- Iron of a three-phase linear motor's moving coil unit.
- Datum: centre of the face towards the track; z points up.
- Track: alternating poles at 12 pitch, magnets 35 across, 1.0 below datum.
- Coils: six, two per phase, pushed on ready wound from below. With their sleeves the openings are 5.3 × 36.3. Outside they are 14 × 45, and 20 high. Resin of 2 mm must fit between, below and above them.
- Carriage plate: flat seat at z = 34 in a pocket 110 long. The whole unit is cast in resin, 2 mm thick at the ends. M4 clearance holes at x ±24, y ±10 take screws from above.
- Loads: 105 N thrust along the track, about 450 N pull towards it.
- Smooth motion matters. 400 a year.

Six coils over eight poles give a tooth pitch of 8 × 12/6 = 16, or 240 electrical degrees. Teeth are 5 wide and 24 long with open slots, so wound coils slide on.

The flux alternates, so the core is a stack of 0.5 laminations, 35 thick, laser cut to one outline and bonded.

The yoke is 10 high. Screws would split bonded sheets, so two T-slots at x ±24 take tapped steel bars, 8 × 5, with 1.5 lips above them. Under a slot 3.2 of yoke remains. If one tooth's flux at 1.1 T all passed there it would reach 1.7 T, before counting the steel bar.

Unwound end teeth, 3 wide and 2 shorter than the others, soften the cogging at the core's ends. The length is 104, which leaves room for resin in the pocket.

The part in OpenSCAD (millimetres):

```openscad
// Core. A comb of laminations; the short, unwound end teeth lessen the cogging.

$fn = 96;

CLEAR_M4 = 4.5;

POLE = 12;
STACK = 35;
TOOTH_PITCH = POLE * 4 / 3;
TEETH = [for (i = [0:5]) (i - 2.5) * TOOTH_PITCH];
TOOTH_W = 5;
TOOTH_H = 24;
END_TOOTH = 3;
CORE_L = 104;
CORE_H = 34;
RESIN = 2;
CUT_PLAY = 0.3;
BAR_XS = [TEETH[1], TEETH[4]];
BAR_W = 8;
BAR_T = 5;
BAR_LIP = 1.5;
BAR_Z = CORE_H - BAR_LIP - BAR_T;
eps = 0.01;

// Rectangle centred on x, standing on y = 0
module floor_rect(w, h) {
    translate([-w / 2, 0]) square([w, h]);
}

module comb() {
    difference() {
        union() {
            difference() {
                translate([0, RESIN]) floor_rect(CORE_L, CORE_H - RESIN);
                floor_rect(CORE_L - 2 * END_TOOTH, TOOTH_H);
            }
            for (x = TEETH)
                translate([x, 0]) floor_rect(TOOTH_W, TOOTH_H + eps);
        }
        for (x = BAR_XS)
            translate([x, BAR_Z - CUT_PLAY]) {
                floor_rect(BAR_W + CUT_PLAY, BAR_T + CUT_PLAY);
                floor_rect(CLEAR_M4, CORE_H);
            }
    }
}

rotate([90, 0, 0])
    linear_extrude(height = STACK, center = true)
        comb();
```
